When a robot's lower arm runs past its forward limit, it must land softly on the turret. Design the cushion on the arm's front.

Datum: middle of a steel plate, 140 × 76 mm, on which the cushion sits.
- The plate is held by two M8 cap screws at ±45 mm along its length. Their heads, 13 mm wide and 8 mm high, stand on the plate and must stay reachable with the cushion in place.
- The turret's landing face is flat and wider than the plate. At the controller's limit it is still 33 mm from the plate's middle, and it closes by about 3.5 mm per degree, and is parallel one degree past that limit.
- Worst blow: about 750 J, arm fully loaded at 90°/s, with no more than about 80 kN. Metal must not meet metal.
- Oil mist, spatter; rarely struck.
- 300 a year.

Taking 750 J under 80 kN needs a long stroke in little height. Cellular polyurethane suits that, because it can give up most of its thickness. The pad uses the whole plate, 140 × 76 mm, and is bonded to it.

It is 48 mm thick. A pad of 30 mm would suit the landing face where it is now, but I estimate that it takes only 500 J in 20 mm of stroke at 77 kN. That falls 250 J short of the worst blow, which would go on past 80 kN and may drive the landing face on to the screw heads. A lower speed near the limit is no cure, since the arm comes this far when its control has failed. At 48 mm the same foam takes just under 800 J in 32 mm of stroke, still at 77 kN.

The thicker pad needs room in the turret. I ask the turret's designer to set the landing face, with the metal that bears it, 18 mm farther from the plate, which makes 51 mm at the controller's limit. The pad then stays clear at that limit and touches about one degree later; on the face where it is now, it would touch about 4° before the limit. The full stroke also lets the arm swing about 9° past touching. So the recess round the landing face must grow from 200 to 220 mm wide, or its rims strike the arm's front corners before the stroke is used up.

Two holes run right through for the screws. They are 16 mm wide at the plate and 19 mm at the face, so a head and its key pass. After 32 mm of stroke, 16 mm of foam is left round heads 8 mm high, and the landing face does not reach them. A pad of 30 mm would be down to 10 mm at 500 J, with a third of the worst blow still to come.

The pad is foamed in a two-plate mould that parts on its back, with 2° of draft on sides and holes.

The part in build123d (millimetres):

```python
"""Stop pad."""

import math
from functools import cache
from build123d import *

DRAFT = 1
PX = (1, 0, 0)
PY = (0, 1, 0)
PZ = (0, 0, 1)
UP = (Align.CENTER, Align.CENTER, Align.MIN)
CENTRE = [(0, 0)]


def grid(xs, ys):
    return [(x, y) for x in xs for y in ys]


def both(size):
    return (-size, size)


PAD_SIZE = (140, 76, 48)
PAD_SCREWS = grid(both(45), (0,))


def facing(x, y, z, normal):
    """A plane through this point, with this normal."""
    return Plane((x, y, z), x_dir=PY if normal[0] else PX, z_dir=normal)


def level(z, normal=PZ):
    return facing(0, 0, z, normal)


def boss(plane, d, height, draft=0, points=CENTRE, mode=Mode.ADD):
    with Locations(plane), Locations(*points):
        if draft:
            Cone(d / 2, d / 2 - height * math.tan(math.radians(draft)), height, align=UP, mode=mode)
        else:
            Cylinder(d / 2, height, align=UP, mode=mode)


def box_corners(xs, ys):
    return [(xs[0], ys[0]), (xs[1], ys[0]), (xs[1], ys[1]), (xs[0], ys[1])]


def outline(corners, radius=0, circles=()):
    """A sketch through the corners, rounded, with circles (x, y, d) joined to it."""
    if sum(a[0] * b[1] - a[1] * b[0] for a, b in zip(corners, corners[1:] + corners[:1])) < 0:
        corners = corners[::-1]
    with BuildSketch() as shape:
        Polygon(*corners, align=None)
        if radius:
            fillet(shape.vertices(), radius)
        for x, y, d in circles:
            with Locations((x, y)):
                Circle(d / 2)
    return shape.sketch


def drafted(plane, sketch, depth, draft=DRAFT, two_ways=True):
    """The sketch drawn out from the parting plane, with draft."""
    with BuildPart() as body:
        extrude(plane * sketch, amount=depth, both=two_ways, taper=draft)
    return body.part


@cache
def make_stop_pad():
    with BuildPart() as pad:
        add(drafted(Plane.XY, outline(box_corners(both(PAD_SIZE[0] / 2), both(PAD_SIZE[1] / 2)), 5), PAD_SIZE[2], 2, two_ways=False))
        boss(level(0), 16, PAD_SIZE[2], -2, PAD_SCREWS, Mode.SUBTRACT)
    return pad.part


result = make_stop_pad()
```
